An underwater vehicle's equipment tray needs fixed ballast along its bottom, which also ties the tray's four plastic discs together. The work is dry, inside the hull.

- Mass: 4.7 kg or more, as low as possible.
- Discs: each is 12.7 mm thick. Their middles lie at 6.35, 183.65, 645.35 and 1,101.65 mm from the tray's front end; the tray is 1,108 mm long. Each has a notch 44.65 mm wide, whose flat is 69 mm below the hull's axis, with two M5 threads 15 mm either side of the centre line.
- Movable weights sit on top, each held from below by two M5 screws 60 mm apart. Stations are wanted between the first two discs and between the last two.
- The tray slides into a bore of 174.5 mm; the ballast may not touch it.
- A compass works close by.

The compass rules out ordinary steel, and the shallow space under the discs asks for a dense metal. Brass gives 8.5 kg per litre and, unlike lead, is stiff enough to tie the discs together. C360 also drills cleanly.

A stock flat bar, 44.45 × 12.7 mm, drops into the notches with 0.2 mm to spare. Sawn to 1,108 mm, it weighs about 5.3 kg. Its lower corners lie 84.7 mm from the axis, 2.6 mm inside the bore's radius.

All the holes are drilled and countersunk from below, so no head drags in the bore. Eight of them meet the discs' threads in pairs. Eight more lie on the centre line at 60 mm pitch: two between the first discs, at 58 and 118 mm, and six between the last, from 708 to 1,008 mm. Weights can therefore be moved or added without drilling.

The part in build123d (millimetres):

```python
"""Keel. Ballast of brass, which leaves the compass alone.

The piece's x runs aft from the tray's front end; z = 0 is its top, 69 below the hull's axis.
The constants for places along x count from the vehicle's nose, 512 ahead of the tray's front end.
"""

from dataclasses import dataclass
from build123d import *

SUNK = 0.25  # countersunk heads lie this far under the skin
DISC_T = 12.7
TRAY_FRONT, TRAY_REAR, BAY_FRONT, BAY_L = 512, 1620, 702, 449
BAY_REAR, TRAY_L = BAY_FRONT + BAY_L, TRAY_REAR - TRAY_FRONT
DISC_X = (TRAY_FRONT + DISC_T / 2, BAY_FRONT - DISC_T / 2, BAY_REAR + DISC_T / 2, TRAY_REAR - DISC_T / 2)
KEEL_W = 44.45
KEEL_T = 12.7
KEEL_SCREW_Y = 15
WEIGHT_PITCH = 60
WEIGHT_ROWS = ((570, 2), (1220, 6))  # first hole and number of holes, to move or add weights
CLEARANCE = {3: 3.4, 4: 4.5, 5: 5.5}
FLIP = Rot(180, 0, 0)


@dataclass
class Drilled:
    """A drilled hole. The z of its place points out of it; depth is at full diameter."""
    place: Location
    d: float
    depth: float
    tap: float = 0
    thread: float = 0
    pitch: float = 0
    sink: float = 0
    reamed: bool = False


def countersunk(place, size, depth):
    return Drilled(place, CLEARANCE[size], depth, sink=round(2.24 * size + 2 * SUNK, 1))


def half_section(points):
    """The outline (radius, z) of a round piece. A third number reaches that point by an arc, clockwise if positive."""
    with BuildSketch(Plane.XZ) as sketch:
        with BuildLine():
            for a, b in zip(points, [*points[1:], points[0]]):
                RadiusArc(a[:2], b[:2], b[2]) if len(b) > 2 else Line(a[:2], b[:2])
        make_face()
    return sketch.sketch


def drill(holes):
    """Cuts holes, with their threads, countersinks and drill points, from the piece being built."""
    for hole in holes:
        r, outline = hole.d / 2, [(0, 0)]
        if hole.sink:
            outline += [(hole.sink / 2, 0), (r, r - hole.sink / 2)]
        elif hole.tap:
            outline += [(hole.tap / 2, 0), (hole.tap / 2, -hole.thread), (r, -hole.thread)]
        else:
            outline += [(r, 0)]
        outline += [(r, -hole.depth), (0, -hole.depth - 0.6 * r)]
        revolve(hole.place * half_section(outline), Axis(Plane(hole.place).origin, Plane(hole.place).z_dir), mode=Mode.SUBTRACT)


KEEL_HOLES = [countersunk(Pos(x - TRAY_FRONT, side * KEEL_SCREW_Y, -KEEL_T) * FLIP, 5, KEEL_T) for x in DISC_X for side in (-1, 1)]
WEIGHT_STATIONS = [countersunk(Pos(x + k * WEIGHT_PITCH - TRAY_FRONT, 0, -KEEL_T) * FLIP, 5, KEEL_T) for x, count in WEIGHT_ROWS for k in range(count)]

with BuildPart() as keel:
    Box(TRAY_L, KEEL_W, KEEL_T, align=(Align.MIN, Align.CENTER, Align.MAX))
    drill(KEEL_HOLES + WEIGHT_STATIONS)

result = keel.part
```
